Please design the leg of a folding tripod stool. Measure along the leg from its upper pivot, a 5 mm rivet between two collar ears that will be spaced to suit your bar.

At 217 mm a brace, 14 mm wide and 3 mm thick, is riveted flat against one face with another 5 mm rivet. A rubber foot covers the leg from 240 to 269 mm; its slot will be made to suit.

When the stool stands, the floor pushes up with 335 N at a point 194 mm out from the upper pivot and 188 mm below it. The brace pulls inward with 460 N, and 566 N runs along the leg. When it folds, a sliding collar comes alongside. Between 42 and 60 mm its ears stand 2 mm, and a rivet head 3.5 mm, beyond the brace-side face into the leg's path. Both rivet ends of the leg must stay in one plane.

It is used indoors, handled with sweaty hands, and should look bright. Yearly need: 60,000.

The folded collar decides the shape. A flat bar would strike its ears, so the leg steps 9 mm sideways between 33 and 85 mm and returns to its plane. That leaves 5.5 mm to the rivet head.

The step costs strength: 566 N × 9 mm bends the bar about its thin direction. In a 14 × 4 mm section this is 136 MPa, and about 170 MPa with the direct load and the bending across the width. At 3 mm it would be about 290 MPa. I choose 4 mm S355, which yields at 355 MPa.

At 60,000 a year a progressive die pays. It pierces the two 5.2 mm holes, forms the offset and crops the rounded ends from one thickness of strip. The slopes are 35° and the inside bend radius is 8 mm, two thicknesses, to avoid cracks. The bar ends at 269 mm, at the bottom of the foot's slot. It is chromed.

The part in CadQuery (millimetres):

```python
"""Leg. Along x from its upper rivet; the offset rises to +z."""

from math import radians, tan
import cadquery as cq

LEG_SPAN = 217
BAR_W = 14
LEG_T = 4
LEG_TAIL = 45  # from the brace's rivet to the centre of the round end
HUMP, HUMP_FROM, HUMP_TO, HUMP_ANGLE, HUMP_BEND = 9, 33, 85, 35, 8  # the offset that passes the lower ears when folded
HUMP_RUN = HUMP / tan(radians(HUMP_ANGLE))
RIVET_HOLE = 5.2

end = LEG_SPAN + LEG_TAIL
half_t = LEG_T / 2
miter = half_t * tan(radians(HUMP_ANGLE / 2))  # shift of the bend corners along x on either face

# the bent strip, with sharp corners
leg = (
    cq.Workplane("XZ")
    .polyline([
        (-BAR_W, -half_t),
        (HUMP_FROM + miter, -half_t),
        (HUMP_FROM + HUMP_RUN + miter, HUMP - half_t),
        (HUMP_TO - HUMP_RUN - miter, HUMP - half_t),
        (HUMP_TO - miter, -half_t),
        (end + BAR_W, -half_t),
        (end + BAR_W, half_t),
        (HUMP_TO + miter, half_t),
        (HUMP_TO - HUMP_RUN + miter, HUMP + half_t),
        (HUMP_FROM + HUMP_RUN - miter, HUMP + half_t),
        (HUMP_FROM - miter, half_t),
        (-BAR_W, half_t),
    ])
    .close()
    .extrude(BAR_W, both=True)
)

# inside of the bends, then outside
leg = (
    leg.edges("|Y")
    .filter(lambda e: 0 < e.Center().x < end and abs(e.Center().z - HUMP / 2) < HUMP / 2)
    .fillet(HUMP_BEND)
)
leg = (
    leg.edges("|Y")
    .filter(lambda e: 0 < e.Center().x < end and abs(e.Center().z - HUMP / 2) > HUMP / 2)
    .fillet(HUMP_BEND + LEG_T)
)

# round ends and rivet holes
outline = (
    cq.Workplane("XY")
    .pushPoints([(end / 2, 0)])
    .slot2D(end + BAR_W, BAR_W)
    .pushPoints([(0, 0), (LEG_SPAN, 0)])
    .circle(RIVET_HOLE / 2)
    .extrude(2 * HUMP, both=True)
)

result = leg.intersect(outline)
```
